Please close the underside of our bench grinder's housing. The piece keeps fingers off live terminals, lets out the air that the motor's fan blows in, and has to be earthed through its seats.

Datum: x from the housing's seam towards the motor end, y from the spindle towards the operator, in mm. The opening's corners are (167, -164), (167, 96), (73, 96), (73, -9), (-182, -9), (-182, -114.7) and (-52.2, -164), each rounded to a radius of 3. Foot bosses 32 across stand at (158, -150), (-175.5, -108) and (160, 84), and run out into the walls. Lugs tapped M4 lie 2.5 inside the rim at (-110, -135), (60, -157), (160, -60), (90, 88), (-20, -16) and (-140, -16). The motor lies over y = -92, from x = 12 to 172.

Two people lift the 45 kg machine with their fingers under it. 1,000 a year.

The piece must cover an irregular opening, pass air and stay safe to touch, and it carries only itself. A flat plate does that, laser cut from 1.5 mm galvanised sheet. The zinc needs no paint, so the screws can earth the plate.

- **Outline:** it follows the opening with a gap of 1.5 mm, and of 1.3 mm at the inner corner by (73, -9). Three notches, cut from 40 mm squares, stay 4 mm clear of the foot bosses.
- **Height:** on lugs 2.5 mm inside the rim, the plate lies 1 mm sunk. Along the rim the lifting hands meet the housing, not a cut edge.
- **Air:** eighteen slots of 44 x 5 mm lie in two rows under the motor. At 215 mm² each they give about 3,900 mm². A finger doesn't pass a 5 mm slot.
- **Slot edges:** they are chamfered 0.3 mm on the underside, where fingers lie during lifting.
- **Notch edges:** these have the same 0.3 mm chamfer on the underside. Left sharp, they could cut the lifting hands, as they lie open to the fingers by 4 mm, and by nearly 10 mm at the notches' corners.
- **Fixing:** six 4.5 mm holes take M4 screws.

CAD program (CadQuery, mm):

```python
"""Bottom cover."""

import cadquery as cq

CLEAR = {2: 2.4, 3: 3.4, 4: 4.5, 5: 5.5, 6: 6.6, 8: 9}
WALL = 9
END_X = 176
TRAY_X = -192
CONSOLE_X = 62
KINK_X = -54
REAR_Y = -173
TRAY_REAR_Y = -121
NOTCH_Y = 0
FRONT_Y = 105
FEET, FOOT_BOSS_D = [(158, -150), (-175.5, -108), (160, 84), (-175.5, 84)], 32
BOTTOM_T = 1.5
VENT_X, VENT_L, VENT_W, VENT_EDGE, VENT_PITCH, VENT_COUNT = 60, 44, 5, 0.3, (10, 52), (9, 2)
BOTTOM_SCREWS = [(-110, -135), (60, -157), (160, -60), (90, 88), (-20, -16), (-140, -16)]
MOTOR_Y = -92


def inner_plan(inset):
    """The opening in the housing's underside."""
    end, console, tray = END_X - inset, CONSOLE_X + 2 + inset, TRAY_X + 1 + inset
    return [(end, REAR_Y + inset), (end, FRONT_Y - inset), (console, FRONT_Y - inset), (console, NOTCH_Y - inset),
            (tray, NOTCH_Y - inset), (tray, TRAY_REAR_Y + 0.7 * inset), (KINK_X + 0.2 * inset, REAR_Y + inset)]


foot_bosses = (
    cq.Workplane("XY")
    .pushPoints(FEET[:3])
    .rect(FOOT_BOSS_D + 8, FOOT_BOSS_D + 8)
    .extrude(BOTTOM_T)
    .edges("|Z")
    .fillet(6)
)

cover = (
    cq.Workplane("XY")
    .polyline(inner_plan(WALL + 1.5))
    .close()
    .extrude(BOTTOM_T)
    .edges("|Z")
    .fillet(5)
    .cut(foot_bosses)
)
cover = cover.faces(">Z").workplane(origin=(0, 0, 0)).pushPoints(BOTTOM_SCREWS).hole(CLEAR[4])

# outlets for the motor's air
cover = (
    cover.faces(">Z")
    .workplane(origin=(VENT_X, MOTOR_Y, 0))
    .rarray(*VENT_PITCH, *VENT_COUNT)
    .slot2D(VENT_L, VENT_W, 90)
    .cutThruAll()
)

# their edges are broken on the underside, where the fingers lie when the machine is lifted
vent_area = cq.selectors.BoxSelector(
    (VENT_X - 50, MOTOR_Y - 50, -0.1),
    (VENT_X + 50, MOTOR_Y + 50, 0.1),
)
cover = cover.faces("<Z").edges(vent_area).chamfer(VENT_EDGE)

# and so are the notches' edges, which lie open beside the foot bosses
for x, y in FEET[:3]:
    notch_area = cq.selectors.BoxSelector(
        (x - FOOT_BOSS_D / 2 - 5, y - FOOT_BOSS_D / 2 - 5, -0.1),
        (x + FOOT_BOSS_D / 2 + 5, y + FOOT_BOSS_D / 2 + 5, 0.1),
    )
    cover = cover.faces("<Z").edges(notch_area).chamfer(VENT_EDGE)

result = cover
```
